Inside a position sensor a small spindle links the motor's coupling to a code disc. Heights count from the sensor's mounting face, minus toward the motor. Two ball bearings, 8 × 16 × 5 mm, with a 2 mm spacer between them, fill −3 to 9 mm; a disc hub with a socket 3 mm deep sits on the upper inner ring and is held by an M3 screw. The coupling's tongue, 6 mm wide, 21 mm long and 3.5 mm high, comes from below, its web ending at −10.5 mm. All this must pass a 24 mm bore in the motor's cover. The spindle turns at up to 3,000 rpm and about 85 °C, and passes some 15 N mm; 30,000 are needed a year.

Run-out matters most, since it shows directly as position error. The spindle is therefore one turned piece in 303 stainless, which cuts cleanly and doesn't rust beside the optics.

The journal is 8.005 mm, a light press in the bearings. It ends at 11.7 mm, 0.3 mm short of the hub's socket floor, so the M3 screw clamps hub, both inner rings and spacer against the spindle's collar. That collar is 10 mm across and touches only the inner ring.

Below it a 22 mm disc reaches to −10 mm. It passes the 24 mm bore with 1 mm all round and gives the 21 mm tongue its full length. The slot is 6 mm wide and 3.5 mm deep, which leaves 2.5 mm of disc above it. Chamfers of 0.5 mm at its mouth guide the tongue in, because nobody can see it during assembly. The slot is milled after parting off.

The model, in CadQuery:

```python
"""Encoder spindle."""

from math import radians, tan
import cadquery as cq

FRONT_L, STACK_L, REAR_L, COVER_L = 42, 75, 45, 9
EDGE = 0.5  # lead-in chamfers
SEAT_H = 1
STUB_D = 24
SHAFT_END = 159
JOURNAL_GRIP = 0.005
COUPLING_D = 22
SLIDER_T = 2
SLIDER_PLAY = 0.5
TONGUE_W = 6
TONGUE_H = 3.5
SPINDLE_BEARING = (8, 16, 5)
SPINDLE_COLLAR = 10
SPACER_L = 2
BASE_PILOT_H = 3
HUB_SOCKET = 3
Z_REAR = FRONT_L + STACK_L
Z_COVER = Z_REAR + REAR_L
Z_BASE = Z_COVER + COVER_L + SEAT_H
Z_SLIDER = SHAFT_END + SLIDER_PLAY
SPINDLE_END = Z_SLIDER + SLIDER_T + SLIDER_PLAY - Z_BASE
SPINDLE_CLAMP = 2 * SPINDLE_BEARING[2] + SPACER_L - BASE_PILOT_H


def revolved(profile):
    """A solid of revolution through corners (r, z)."""
    return cq.Workplane("XZ").polyline(profile).close().revolve(360, (0, 0), (0, 1))


COARSE = {2: 0.4, 2.5: 0.45, 3: 0.5, 4: 0.7, 5: 0.8, 6: 1, 8: 1.25}
TAP_DRILL = {2: 1.6, 2.5: 2.05, 3: 2.5, 4: 3.3, 5: 4.2, 6: 5, 8: 6.8}
MOUTH = 0.3
RUN_OUT = 2
POINT = 140


def drill_tip(d):
    return d / 2 / tan(radians(POINT / 2))


def blind_hole(d, drill, z, depth, room):
    """A tapped or reamed hole from z, with the drill's run-out and point under it. The depth has the sign of its way."""
    way = 1 if depth > 0 else -1
    floor = z + depth + way * room
    return revolved([(0, z - way), (d / 2 + MOUTH, z - way), (d / 2 + MOUTH, z), (d / 2, z + way * MOUTH), (d / 2, z + depth),
                     (drill / 2, z + depth), (drill / 2, floor), (0, floor + way * drill_tip(drill))])


def tapped(d, z, depth):
    return blind_hole(d, TAP_DRILL[d], z, depth, RUN_OUT * COARSE[d])


def coupling_slot():
    """A slot along x with its lead-ins, from z = 0 up."""
    half = TONGUE_W / 2
    return (
        cq.Workplane("YZ")
        .polyline([(half + EDGE, 0), (half, EDGE), (half, TONGUE_H), (-half, TONGUE_H), (-half, EDGE), (-half - EDGE, 0)])
        .close()
        .extrude(STUB_D, both=True)
    )


SPINDLE_D, SPINDLE_TOP, SPINDLE_TAP = SPINDLE_BEARING[0] + JOURNAL_GRIP, SPINDLE_CLAMP + HUB_SOCKET - 0.3, 6
SPINDLE = [  # from the disc's end to the coupling's
    (SPINDLE_D / 2 - MOUTH, SPINDLE_TOP), (SPINDLE_D / 2, SPINDLE_TOP - MOUTH), (SPINDLE_D / 2, -BASE_PILOT_H), (SPINDLE_COLLAR / 2, -BASE_PILOT_H),
    (SPINDLE_COLLAR / 2, -BASE_PILOT_H - 1), (COUPLING_D / 2 - MOUTH, -BASE_PILOT_H - 1), (COUPLING_D / 2, -BASE_PILOT_H - 1 - MOUTH), (COUPLING_D / 2, SPINDLE_END)]

spindle = (
    revolved([(0, SPINDLE_TOP), *SPINDLE, (0, SPINDLE_END)])
    .cut(tapped(3, SPINDLE_TOP, -SPINDLE_TAP))
    .cut(coupling_slot().translate((0, 0, SPINDLE_END)))
)

result = spindle
```
